Our aft carrying handle has two legs, and this is the piece that lets the rear one stand on the round hull. We build 40 a year, for use in sea water.

The hull here is a cylinder of 178 mm diameter, 28 mm long, with a black anodised surface that must not be dented. It may not be drilled. A stainless band, 15.9 mm wide and 0.6 mm thick, goes round the hull and over this piece to hold it down.

The leg is an aluminium plate, 28 mm long and 6.35 mm thick. It stands upright along the hull's top line and will be welded on. An arch in its lower edge, 17.2 mm wide and 2 mm high, lets the band through.

Someone hauling the vehicle over a gunwale pulls this leg with 240 N, upward or sideways, at 127 mm from the hull's axis.

The side pull tries to tip the leg, so the foot has to spread that moment over the hull. It also tries to turn the foot round the hull, with 240 x 127 = 30,500 N mm, and only the band's grip resists that, with 30,500 / 89 = 340 N of friction. At a coefficient of 0.15 this takes about 340 / (0.15 x 2π) = 360 N of tension in the band; its worm drive, properly tightened, gives over 1,000 N. The foot must also weld to an aluminium leg, which suggests 5052. A strip 28 mm wide is rolled to the hull's 89 mm radius and the feet are sawn from it, clear of its flat ends, because a single foot's blank is too short for the rolls. Each foot then bears on its whole face and leaves no dent.

It reaches 16° to each side of the top, about 52 mm across its back and 49 mm across its underside, and is as long as the leg and the seat, 28 mm.

The thickness is 4.76 mm. The pull's moment at the foot is 240 x (127 - 93.8) = 8.0 N m. If one side of the foot took it all, bending would be 8,000 / 106 = 75 MPa, below the 90 MPa or so at which weld-softened 5052 yields.

The piece has no holes: the band runs over its smooth back. Tumbling rounds the edges that the band bends over, and anodising follows the welding.

The model, in CadQuery:

```python
"""Rear foot."""

import math
import cadquery as cq

TOP = 90
BAND_LAND_R = 89
POST_W = 28
FOOT_HALF = 16
FOOT_T = 4.76


def about(size):
    return (-size / 2, size / 2)


def shell_segment(r, t, half, x):
    """Part of a tube round the hull, half degrees to each side of the top."""

    def at(radius, angle):
        a = math.radians(angle)
        return (radius * math.cos(a), radius * math.sin(a))

    return (
        cq.Workplane("YZ", origin=(x[0], 0, 0))
        .moveTo(*at(r, TOP - half))
        .lineTo(*at(r + t, TOP - half))
        .threePointArc(at(r + t, TOP), at(r + t, TOP + half))
        .lineTo(*at(r, TOP + half))
        .threePointArc(at(r, TOP), at(r, TOP - half))
        .close()
        .extrude(x[1] - x[0])
    )


r = BAND_LAND_R

result = shell_segment(r, FOOT_T, FOOT_HALF, about(POST_W))
```
